- Holds a wheelchair ramp in place on a machine's floor plate, one on each side.
- The ramp's side wall is 6 mm aluminium sheet, 5052, standing upright on the plate. The lug sits against its outer face.
- Datum: an M8 thread in the 20 mm steel floor plate, 25 mm out from that face.
- The ramp rests on plate and floor by itself, so the lug only keeps it from shifting. A chair that stops sharply pushes with about 500 N along the ramp, shared by two lugs.
- The ramp comes off for transport, with a hex key from above.
- Indoors, wet cleaning. 120 a year.

With 250 N to hold, a small flat tab will do. I saw it from 40 × 8 mm flat bar in 6061-T6, which welds well to the 5052 wall, and drill one hole.

It's 60 mm long, and that whole edge lies against the wall for the weld. Spread over 60 mm, the load hardly counts; the length is there to keep the tab from twisting.

The 9 mm hole sits 25 mm from the wall and 15 mm from the outer edge. A 13 mm screw head then leaves 18 mm to the wall, enough for the weld bead and a straight key. The hole's 1 mm of play takes up the pull of the welding.

At 8 mm thickness, an M8 × 25 screw keeps 17 mm of thread in the floor plate. Its clamping force holds the ramp by friction.

The part in CadQuery (millimetres):

```python
"""Ramp lug."""

import cadquery as cq

CLEAR = {3: 3.4, 4: 4.5, 5: 5.5, 6: 6.6, 8: 9, 10: 11, 12: 13.5}  # ISO 273
RAMP_LUG = (60, 40, 8)

result = (
    cq.Workplane("XY")
    .center(0, -5)
    .rect(RAMP_LUG[0], RAMP_LUG[1])
    .extrude(RAMP_LUG[2])
    .cut(cq.Workplane("XY").circle(CLEAR[8] / 2).extrude(RAMP_LUG[2]))
)
```
